- The upper arm of a robot is hollow. Nine leads and tubes enter it through a gland in this cover, and a fitter lays them through the opening behind it.
- Datum: the middle of the opening, in the plane of its flat milled seat, v along the arm toward the elbow.
- Opening: 70 wide × 230 long, centred.
- M4 threads at u = ±44, at v = −125, 0 and 125.
- The seat is about 112 wide at its narrow end.
- An earth lug, 12 mm across, is screwed to the seat at v = −151 and must stay free.
- Gland: M32, at (0, −80). Its locknut is 41 mm across flats and sits inside.
- Load: the bundle's pull as the shoulder swings.
- Indoor dust; 200 pieces a year.

The gland's pull has to go into the arm without bending the cover, so all six threads are used, with two of them at mid-length. Between them 3 mm of aluminium 5052 is enough.

The plate is 102 × 266 mm with 10 mm corners. It overlaps the opening by 16 mm at the sides and 18 mm at the ends. Its lower end at v = −133 stays 12 mm clear of the earth lug.

The gland's hole is 32.5 mm. The locknut measures about 47 mm over its corners, so it passes into the 70 mm opening together with the cover. The gland can therefore be fitted at the bench.

The piece is flat, so it is laser-cut, with no tool to pay for. It is then tumbled, because leads and hands touch its edges, and painted.

The part in build123d (millimetres):

```python
"""Arm hatch."""

import math
from build123d import *

CLEAR = {2.5: 2.9, 3: 3.4, 4: 4.5, 5: 5.5, 6: 6.6, 8: 9, 10: 11, 12: 13.5, 16: 17.5}


def grid(du, dv, u=0, v=0):
    return [(u - du / 2, v - dv / 2), (u + du / 2, v - dv / 2), (u + du / 2, v + dv / 2), (u - du / 2, v + dv / 2)]


def oblong(u0, u1, v0, v1, r):
    return [(u0, v0, r), (u1, v0, r), (u1, v1, r), (u0, v1, r)]


def outline(corners):
    """A closed wire through corners (u, v, radius), or a circle of that diameter."""
    if not isinstance(corners, list):
        return Wire.make_circle(corners / 2)
    bends = []
    for k, corner in enumerate(corners):
        a, p, b = (Vector(*c[:2]) for c in (corners[k - 1], corner, corners[(k + 1) % len(corners)]))
        r, da, db = (*corner, 0)[2], (a - p).normalized(), (b - p).normalized()
        half = math.radians(da.get_angle(db)) / 2
        bends.append((p + da * r / math.tan(half), p + (da + db).normalized() * (r / math.sin(half) - r), p + db * r / math.tan(half)))
    edges = []
    for (a, m, b), (c, _, _) in zip(bends, bends[1:] + bends[:1]):
        if (a - b).length > 1e-6:
            edges.append(Edge.make_three_point_arc(a, m, b))
        if (b - c).length > 1e-6:
            edges.append(Edge.make_line(b, c))
    return Wire(edges)


def prism(plane, corners, low, high):
    return Solid.extrude(plane.offset(low) * Face(outline(corners)), plane.z_dir * (high - low))


GLAND_THREAD = dict(m=32, pitch=1.5)
HATCH_SCREWS = grid(88, 250) + [(-44, 0), (44, 0)]
HATCH_GLAND = (0, -80)

with BuildPart() as hatch:
    add(prism(Plane.XY, oblong(-51, 51, -133, 133, 10), 0, 3))
    with Locations(*HATCH_SCREWS):
        Hole(CLEAR[4] / 2)
    with Locations(HATCH_GLAND):
        Hole(GLAND_THREAD["m"] / 2 + 0.25)

result = hatch.part
```
